- Drives the output shaft of a rudder servo from a pinion that swings in and out of mesh.
- Datum: the shaft's shoulder, with distances toward the base plate positive.
- Shaft: round, 9.98 mm, on the plate side of the shoulder; beyond it a 6.97 mm square, 5.3 mm long, with an M3 thread in its end.
- Pinion: 25 teeth, module 0.5, 25° pressure angle, centres 32.75 mm apart, teeth from −0.5 to 8.5 mm.
- Room: a bearing hub ends at 9.5 mm. The motor carrier begins at −1.5 mm, and beyond it a radius of 14.7 mm is free as far as −8.2 mm, and one of 11 mm as far as the rear frame at −9.7 mm.
- Ratio 4.24:1; 5 N m at most, both ways, at 6 rpm. That is 189 N at the teeth and 88 N apart.
- Tooth tips may strike when the pinion comes in.
- Greased, under a closed cover; low mass counts.
- 800 a year.

A ratio of 4.24 to a 25-tooth pinion makes 106 teeth, 54 mm over the tips. An 8 mm face lies inside the pinion's 9 mm, so small axial errors cost no contact. Even with the pinion's weaker tooth form, root stress is only 189 / (8 × 0.5 × 0.38) = 124 MPa.

The tips get knocked, so I avoid a brittle hardened case. The gear is turned, broached and hobbed from 42CrMo4 bar already tempered to 32 HRC, then blackened.

A round 10 mm bore centres it for 4 mm of length. A 7 mm broached square in the rear hub drives it, and the step between the two stops on the shaft's shoulder. The 5.5 mm hub stands 0.2 mm proud of the shaft, so an end screw and washer clamp the gear and not the shaft. A recess 45 mm across and 4 mm deep takes out about 47 g.

The model, in CadQuery:

```python
"""Output gear.

z = 0 is the face toward the base plate and z runs away from the plate, so the shaft's shoulder lies at z = 8."""

import math
import cadquery as cq

LEAD_IN = 0.4
SHAFT_D = 10
MODULE = 0.5
GEAR_TEETH = 106
BACKLASH = 0.04
PRESSURE_ANGLE = 25
GEAR_FACE = 8
GEAR_HUB_D = 18
GEAR_HUB_L = 5.5
GEAR_RECESS_D, GEAR_RECESS, GEAR_FILLET = 45, 4, 1
GEAR_SQUARE = 7


def polar(radius, angle):
    return (radius * math.cos(math.radians(angle)), radius * math.sin(math.radians(angle)))


def disc(d, start, end):
    """A round step between two heights."""
    return cq.Workplane("XY", origin=(0, 0, start)).circle(d / 2).extrude(end - start)


def rims(piece, *places):
    """The round edges about the piece's axis at the given (diameter, height)."""
    return piece.edges("%CIRCLE").filter(
        lambda e: any(abs(2 * e.radius() - d) < 0.005 and (e.Center() - cq.Vector(0, 0, z)).Length < 0.005 for d, z in places)
    )


def tip_d(teeth):
    return MODULE * (teeth + 2)


def involute_teeth(teeth):
    """The outline of a spur wheel, with a tooth on +x."""
    pressure, pitch = math.radians(PRESSURE_ANGLE), MODULE * teeth / 2
    base, tip = pitch * math.cos(pressure), tip_d(teeth) / 2
    root = tip - 2.25 * MODULE
    thickness = MODULE * math.pi / 2 - BACKLASH

    def half_angle(r):
        roll = math.acos(base / r)
        return math.degrees(thickness / (2 * pitch) + math.tan(pressure) - pressure - math.tan(roll) + roll)

    radii = [root + (tip - root) * f for f in (0, 0.15, 0.4, 0.7, 1)]
    step = 360 / teeth
    wheel = cq.Workplane("XY").moveTo(*polar(root, -half_angle(root)))
    for i in range(teeth):
        a = i * step
        wheel = (
            wheel.spline([polar(r, a - half_angle(r)) for r in radii[1:]], includeCurrent=True)
            .threePointArc(polar(tip, a), polar(tip, a + half_angle(tip)))
            .spline([polar(r, a + half_angle(r)) for r in radii[-2::-1]], includeCurrent=True)
            .threePointArc(polar(root, a + step / 2), polar(root, a + step - half_angle(root)))
        )
    return wheel.close()


end = GEAR_FACE + GEAR_HUB_L
gear = (
    involute_teeth(GEAR_TEETH)
    .extrude(GEAR_FACE)
    .union(disc(GEAR_HUB_D, GEAR_FACE, end))
    .cut(disc(GEAR_RECESS_D, 0, GEAR_RECESS))
    .cut(disc(SHAFT_D, GEAR_RECESS, GEAR_FACE))
    .cut(cq.Workplane("XY").rect(GEAR_SQUARE, GEAR_SQUARE).extrude(end))
)
gear = rims(gear, (GEAR_RECESS_D, GEAR_RECESS), (GEAR_HUB_D, GEAR_FACE)).fillet(GEAR_FILLET)
gear = rims(gear, (SHAFT_D, GEAR_RECESS), (GEAR_HUB_D, end)).chamfer(LEAD_IN)

result = gear
```
